The servo's output shaft takes 1.23 N·m from the last pinion to the horn, plus a 123 N side push. We need 20,000 a year. Heights are from the servo's base.

The pinion has 10 teeth, module 0.3, 22.5°, shifted +0.5, 6.6 mm away, z 19.15–23.1; we want 3.4:1. A 7.76 mm wheel turns above it on the same axis, z 23.1–25.1. The housing leaves a 5.35 mm radius.

Bearings are 5×8×2 from z 25.3 and 3×8×3 from z 13.3. Thrust goes to a shim at z 17.0. The horn is 25-tooth, 4.9 mm, M2 screw, between z 27.8 and 31. A slit 1.6 mm D shaft, its flat 0.26 mm deep, enters 1.8 mm from below to read the angle; at mid-travel its flat faces the pinion.

Travel ends at ±95° on two fixed lugs: faces 1.3 mm from the axis on the pinion's side, starting 3 mm out sideways, z 16.9–19.45.

The pinion and centres fix 34 teeth. Stall puts 1.23 / 0.0051 = 241 N on them, so the wheel is 3.4 mm wide in case-hardened 16MnCr5. Metal injection moulding forms teeth, spline, dog and D socket together, so their angles to each other come from the tool. The journals are then ground to 4.995 and 2.995 mm for a push fit.

The upper hub is only 5.3 mm across. It gives the bearing a small shoulder and still clears the neighbouring wheel by 0.07 mm.

The dog hangs 2.35 mm below the wheel and reaches 4.05 mm out. Its flanks lean 5°, so at 95° one lies flat on its lug instead of hitting with an edge. The socket is 2 mm deep, with a chamfered mouth, and its flat is 0.3 mm deep, so that the slit shaft springs against it. An M2 thread runs 4.5 mm down from the tip.

CAD program (build123d, mm):

```python
"""Output gear. Gear, journals and spline in one, at the case's heights; the journals are drawn at their ground size, with no stock."""

import math
from build123d import *

LEAD_IN, EDGE = 0.3, 0.15  # a lead-in; thin rims, pins and pilots have half of it on each partner
Z_CEILING = 25.3
Z_DECK = 16.9
THRUST_LIP_T = 0.5
MESHES = ((0.15, 9, 49), (0.15, 15, 49), (0.2, 10, 38), (0.3, 10, 34))
RETURN_MESH = 1  # the one that leads back to the motor's end
PRESSURE_ANGLE, SHIFTS = 22.5, (0.45, 0.7, 0.5, 0.5)  # each pinion is shifted out, and its wheel in
ADDENDUM = 0.9
WHEEL_DEDENDUM = 1.1
WHEEL_RISE = 0.55
BACKLASH = 0.02  # in each mesh
WHEEL_FACES = (0.6, 1, 2, 3.4)
LOWER_BUSH_PROUD, UPPER_BUSH_PROUD = 0.2, 0.15  # the centre pin's bushes keep the wheels off deck and ceiling; the end pin's lie flush
SHIM_T, END_FLOAT, WHEEL_GAP = 0.1, 0.05, 0.15  # each shaft's float is set by choosing its shim, 0.05 to 0.2 thick
Z_GEAR_1 = Z_DECK + LOWER_BUSH_PROUD
Z_GEAR_2 = Z_GEAR_1 + WHEEL_FACES[0] + WHEEL_GAP
Z_CENTRE_SHIM = Z_GEAR_2 + WHEEL_FACES[1] + WHEEL_GAP + END_FLOAT
Z_GEAR_3 = Z_CENTRE_SHIM + SHIM_T
Z_UPPER_BUSH = Z_CEILING - UPPER_BUSH_PROUD
GEAR_3_L = Z_UPPER_BUSH - END_FLOAT - Z_GEAR_3
Z_OUTPUT_GEAR = Z_GEAR_3 + GEAR_3_L - WHEEL_FACES[2] - WHEEL_GAP - WHEEL_FACES[3]
DRAFT = 1
SPLINE_TEETH, SPLINE_D, SPLINE_ROOT_D, SPLINE_LAND, SPLINE_CHAMFER = 25, 4.9, 4.3, 0.08, 0.45
Z_SPLINE, Z_TIP = 27.6, 31
HORN_THREAD_D = 2
HORN_SINK_D = 2.4
HORN_THREAD_L = 4.5
UPPER_BEARING, LOWER_BEARING = (5, 8, 2), (3, 8, 3)
RING_RELIEF = 0.1  # between an inner ring and the case
Z_LOWER_SEAT = Z_DECK - THRUST_LIP_T - RING_RELIEF
Z_LOWER_BEARING = Z_LOWER_SEAT - LOWER_BEARING[2]
JOURNAL_PLAY = 0.005
UPPER_JOURNAL_D, LOWER_JOURNAL_D = UPPER_BEARING[0] - JOURNAL_PLAY, LOWER_BEARING[0] - JOURNAL_PLAY
Z_LOWER_SHOULDER, Z_UPPER_SHOULDER = Z_DECK + SHIM_T, Z_CEILING - END_FLOAT
UPPER_HUB_D, LOWER_HUB_D = 5.3, 4.6
SOCKET_D, SOCKET_FLAT, SOCKET_L = 1.6, 0.3, 2  # a D socket, which takes the sensor's shaft one way round only
DOG_OFFSET, DOG_REACH, DOG_L, TRAVEL = 1.3, 4.05, 2.35, 95  # the stop dog
CUT = Mode.SUBTRACT
TINY = 1e-6


def level(z):
    return Plane.XY.offset(z)


def polar(radius, angle):
    return radius * math.cos(angle), radius * math.sin(angle)


def dog_outline():
    """The stop dog; at either end of the travel one flank lies flat on a lug."""
    lean = math.radians(TRAVEL - 90)
    root = DOG_OFFSET / math.cos(lean)
    tip = root - DOG_REACH * math.tan(lean)
    with BuildSketch() as plan:
        Polygon((0, -root), (DOG_REACH, -tip), (DOG_REACH, tip), (0, root), align=None)
    return plan.sketch


def flatted_round(d, flat):
    with BuildSketch() as plan:
        Circle(d / 2)
        split(bisect_by=Plane.YZ.offset(flat - d / 2))
    return plan.sketch


def teeth_outline(module, teeth, shift, dedendum, rise, tooth_first):
    """Involute teeth with round roots; a tooth points to +x, or else a gap to -x."""
    angle = math.radians(PRESSURE_ANGLE)
    pitch_r = module * teeth / 2
    base_r, tip_r, root_r = pitch_r * math.cos(angle), pitch_r + module * (ADDENDUM + shift), pitch_r - module * (dedendum - shift)
    foot_r = max(base_r, root_r + module * rise)

    def half_tooth(r):
        roll = math.acos(min(1, base_r / r))
        return (math.pi / 2 + 2 * shift * math.tan(angle) - BACKLASH / 2 / module) / teeth + math.tan(angle) - angle - math.tan(roll) + roll

    flank = [(r, half_tooth(r)) for r in (foot_r + (tip_r - foot_r) * (k / 4) ** 2 for k in range(5))]
    edges = []
    for k in range(teeth):
        middle = 2 * k * math.pi / teeth + (0 if tooth_first else math.pi + math.pi / teeth)
        rising = [polar(r, middle - a) for r, a in flank]
        falling = [polar(r, middle + a) for r, a in reversed(flank)]
        root, next_foot = polar(root_r, middle + math.pi / teeth), polar(foot_r, middle + 2 * math.pi / teeth - half_tooth(foot_r))
        edges += [Edge.make_spline(rising), Edge.make_line(rising[-1], falling[0]),
                  Edge.make_spline(falling), Edge.make_three_point_arc(falling[-1], root, next_foot)]
    return Face(Wire(edges))


def wheel_outline(mesh):
    return teeth_outline(MESHES[mesh][0], MESHES[mesh][2], -SHIFTS[mesh], WHEEL_DEDENDUM, WHEEL_RISE, mesh == RETURN_MESH)


def spline_outline():
    pitch, land = 2 * math.pi / SPLINE_TEETH, SPLINE_LAND / SPLINE_D
    tooth = ((SPLINE_ROOT_D, land - pitch / 2), (SPLINE_D, -land), (SPLINE_D, land), (SPLINE_ROOT_D, pitch / 2 - land))
    with BuildSketch() as plan:
        Polygon(*(polar(d / 2, k * pitch + a) for k in range(SPLINE_TEETH) for d, a in tooth), align=None)
    return plan.sketch


def raise_up(outline, z0, z1, mode=Mode.ADD, taper=0):
    """Extrudes an outline from z0 to z1 in the part that is being built."""
    return extrude(level(z0) * outline, amount=z1 - z0, dir=(0, 0, 1), taper=taper, mode=mode)


def disc(d, places=((0, 0),)):
    with BuildSketch() as plan:
        with Locations(*places):
            Circle(d / 2)
    return plan.sketch


def edges_at(part, z):
    return part.edges().filter_by_position(Axis.Z, z - TINY, z + TINY).filter_by(lambda e: abs((e @ 0).Z - (e @ 1).Z) < TINY)


def mouth_at(part, z):
    """The edge of the largest opening in the face at that height."""
    face = part.faces().filter_by(Plane.XY).filter_by_position(Axis.Z, z - TINY, z + TINY).sort_by(SortBy.AREA)[-1]
    return face.inner_wires().sort_by(SortBy.LENGTH)[-1].edges()


def rims_at(part, z, d):
    return edges_at(part, z).filter_by(GeomType.CIRCLE).filter_by(lambda e: abs(e.radius - d / 2) < TINY and e.is_closed)


stock = 0.0
hole_d = HORN_THREAD_D
hole_l = HORN_THREAD_L

z_gear_top = Z_OUTPUT_GEAR + WHEEL_FACES[3]
lower_r, upper_r, tip_r = LOWER_JOURNAL_D / 2 + stock, UPPER_JOURNAL_D / 2 + stock, SPLINE_D / 2 - SPLINE_CHAMFER
hub_r = LOWER_HUB_D / 2 + (Z_OUTPUT_GEAR - Z_LOWER_SHOULDER) * math.tan(math.radians(DRAFT))
with BuildPart() as gear:
    raise_up(spline_outline(), Z_SPLINE - LEAD_IN, Z_TIP)
    with BuildSketch(Plane.XZ):
        Polygon((tip_r, Z_TIP), (tip_r + 1, Z_TIP - 1), (tip_r + 1, Z_TIP), align=None)
    revolve(axis=Axis.Z, mode=CUT)
    # Journals, hubs, teeth, stop dog and the sensor's socket
    with BuildSketch(Plane.XZ):
        Polygon((0, Z_LOWER_BEARING), (lower_r - LEAD_IN - stock, Z_LOWER_BEARING), (lower_r, Z_LOWER_BEARING + LEAD_IN + stock),
                (lower_r, Z_LOWER_SHOULDER), (LOWER_HUB_D / 2, Z_LOWER_SHOULDER), (hub_r, Z_OUTPUT_GEAR), (hub_r, z_gear_top),
                (UPPER_HUB_D / 2, z_gear_top), (UPPER_HUB_D / 2, Z_UPPER_SHOULDER), (upper_r, Z_UPPER_SHOULDER),
                (upper_r, Z_SPLINE - LEAD_IN - stock), (upper_r - LEAD_IN - stock, Z_SPLINE), (0, Z_SPLINE), align=None)
    revolve(axis=Axis.Z)
    raise_up(wheel_outline(3), Z_OUTPUT_GEAR, z_gear_top)
    raise_up(dog_outline(), Z_OUTPUT_GEAR - DOG_L, Z_OUTPUT_GEAR)
    raise_up(flatted_round(SOCKET_D, SOCKET_FLAT), Z_LOWER_BEARING, Z_LOWER_BEARING + SOCKET_L, CUT)
    chamfer(mouth_at(gear, Z_LOWER_BEARING), EDGE)
    raise_up(disc(hole_d), Z_TIP - hole_l, Z_TIP, CUT)
    chamfer(rims_at(gear, Z_TIP, hole_d), (HORN_SINK_D - hole_d) / 2)

result = gear.part
```
